Each drive pinion of a scroll chuck is pushed outward by its teeth with about 730 N, and this part keeps it in while letting it turn. It enters from the chuck's back face, the datum, through a hole that is 10 mm wide to 4.5 mm depth, M6 to 14.5 mm and 5 mm wide to 31.5 mm. The pinion's axis crosses at 25 mm depth, 15.2 mm to the side. Its head, 32 mm across, has a groove 5.2 mm wide with a root diameter of 25 mm. The spindle's flange covers the back face, so nothing may stand above it. It must come out for cleaning; 1,800 are used a year.

The hole cuts into the side of the pinion's bore, so a plain shank lying in it fills part of the groove. The shank is 4.8 mm thick: it passes the M6 thread's core, has 0.4 mm of play in the groove, and stays 0.3 mm off the groove's root. It enters the pinion's head by about 3 mm.

It reaches 30.5 mm below the back face, 5.5 mm past the pinion's axis, so it crosses the groove where it is deepest. The 730 N gives 730 / 18.1 mm² = 40 MPa in shear even on one cross-section, which free-cutting steel carries unhardened.

A short M6 thread near the head holds it. The 9 mm head stops on the step in the hole, which sets the depth, and lies 0.5 mm below the back face. A screwdriver slot 1.5 mm wide needs no room around it. The pin is turned from bar.

The part in OpenSCAD (millimetres):

```openscad
// Pinion pin. z = 0 is the underside of the head, 4.5 mm below the chuck's back face; z points out of the hole.

$fn = 96;
eps = 0.01;

KEEPER_HEAD = 9;
KEEPER_HEAD_H = 4;
KEEPER_THREAD_L = 8;
KEEPER_D = 4.8;
KEEPER_L = 26;
KEEPER_SLOT = [1.5, 1.5];
KEEPER_CHAMFER = 0.5;

KEEPER = [
    [0, -KEEPER_L],
    [KEEPER_D / 2 - KEEPER_CHAMFER, -KEEPER_L],
    [KEEPER_D / 2, -KEEPER_L + KEEPER_CHAMFER],
    [KEEPER_D / 2, -KEEPER_THREAD_L],
    [3, 0.6 - KEEPER_THREAD_L],
    [3, -2],
    [KEEPER_D / 2 - 0.1, -2],
    [KEEPER_D / 2 - 0.1, 0],
    [KEEPER_HEAD / 2, 0],
    [KEEPER_HEAD / 2, KEEPER_HEAD_H],
    [0, KEEPER_HEAD_H],
];

module pin() {
    difference() {
        rotate_extrude() polygon(KEEPER);
        translate([-KEEPER_HEAD / 2 - eps, -KEEPER_SLOT[0] / 2, KEEPER_HEAD_H - KEEPER_SLOT[1]])
            cube([KEEPER_HEAD + 2 * eps, KEEPER_SLOT[0], KEEPER_SLOT[1] + eps]);
    }
}

pin();
```
